- Sets the side play of a hydraulic cylinder's eye in its welded fork.
- The pin is 99.8 mm in diameter.
- The eye is 110 mm wide. On each side it has a bush flange 2.5 mm thick and 140 mm across, tapered to 132 mm at its face; a seal recess opens there to 111.6 mm.
- The fork is 122 mm wide inside, but left as welded, so up to 3 mm wider or narrower.
- Wanted: 0.5 mm of float on each side once fitted.
- It goes in from the fork's open side before the pin, on site, with the cylinder hanging from a crane.
- Grit, grease and a slow swinging motion.
- 120 a year.

Between flange and fork there is nominally 6 − 2.5 = 3.5 mm. Taking off the 0.5 mm float leaves 3 mm to fill, and that is the pack's mean thickness. The fork can be off by 3 mm, so a solid washer would need machining to measure. A pack of 0.5 and 1 mm leaves is built up or thinned on the spot instead.

Each leaf is a plain ring, 140 mm outside to match the bush's flange and 101 mm inside. That gives 0.6 mm all round the pin: enough to push the pin through, too little for the leaves to wander. Once the pin is in, they cannot fall out and need no fixing.

Hard spring-steel strip keeps such thin leaves flat and resists wear from the turning flange. They are cut with one program, which suits 120 packs a year better than a punch.

CAD program (CadQuery, mm):

```python
"""Shim 100: a pack of 0.5 and 1 mm leaves, drawn as one ring at its mean thickness."""

import cadquery as cq

RAM_PIN = 100
BUSH_WALL = 10
SHIM = 3

d = RAM_PIN

result = cq.Workplane("XY").circle((d + 4 * BUSH_WALL) / 2).circle((d + 1) / 2).extrude(SHIM)
```
